The user fixes a 4 kg camera to a 6 mm thick plate with this part, by hand or with a coin, and it must not get lost when the camera is off. ISO 1222 asks for a 1/4-20 UNC thread standing 4.5 mm above the plate. The plate has a slot: 7 mm wide in its upper 3 mm and 4.6 mm wide in its lower 3 mm, with a 1/4-20 threaded entry through the lower part. Ribs round it stand 4 mm below the plate's underside, and nothing may project past them. It is used daily indoors; 150 are needed a year.

The slot suggests how to keep the screw: a full thread above, and a neck that runs between the two lower ledges. The screw is turned through the threaded entry once. Its 4.4 mm neck then slides along the 4.6 mm slot, and the 6.35 mm thread can't fall back through. The neck is 3.2 mm long, so it clears the 3 mm ledge.

The tip stands 10.5 mm above the head: 6 mm of plate and 4.5 mm for the camera. The head is 11.5 mm across to bear on both ledges, and 3.6 mm thick, so it stays 0.4 mm inside the ribs. A slot 2 mm wide and 1.8 mm deep takes a coin.

The neck is the weakest section. Tightened with about 1 N m, the screw pulls some 790 N, or 52 MPa over 15.2 mm². Stainless steel 303 carries that easily, cuts well on the lathe and needs no plating that the camera would wear off.

The model, in OpenSCAD:

```openscad
// Camera screw.

$fn = 96;
eps = 0.01;

LEAD_IN = 0.5;
CAMERA_T = 6;
CAMERA_THREAD = 6.35;
CAMERA_PROUD = 4.5;
CAMERA_HEAD_D = 11.5;
CAMERA_HEAD_T = 3.6;
COIN_SLOT = [2, 1.8];
CAMERA_NECK = 4.4;
CAMERA_LEDGE = 3;
CAMERA_TIP = CAMERA_T + CAMERA_PROUD;
CAMERA_NECK_L = CAMERA_LEDGE + 0.2;
TIP_CHAMFER = 0.8;

CAMERA_SCREW_SECTION = [
    [0, -CAMERA_HEAD_T],
    [CAMERA_HEAD_D / 2 - LEAD_IN, -CAMERA_HEAD_T],
    [CAMERA_HEAD_D / 2, -CAMERA_HEAD_T + LEAD_IN],
    [CAMERA_HEAD_D / 2, 0],
    [CAMERA_NECK / 2, 0],
    [CAMERA_NECK / 2, CAMERA_NECK_L],
    [CAMERA_THREAD / 2, CAMERA_NECK_L],
    [CAMERA_THREAD / 2, CAMERA_TIP - TIP_CHAMFER],
    [CAMERA_THREAD / 2 - TIP_CHAMFER, CAMERA_TIP],
    [0, CAMERA_TIP]
];

module coin_slot() {
    translate([-COIN_SLOT[0] / 2, -CAMERA_HEAD_D / 2 - eps, -CAMERA_HEAD_T - eps])
        cube([COIN_SLOT[0], CAMERA_HEAD_D + 2 * eps, COIN_SLOT[1] + eps]);
}

module screw() {
    difference() {
        rotate_extrude()
            polygon(CAMERA_SCREW_SECTION);
        coin_slot();
    }
}

screw();
```
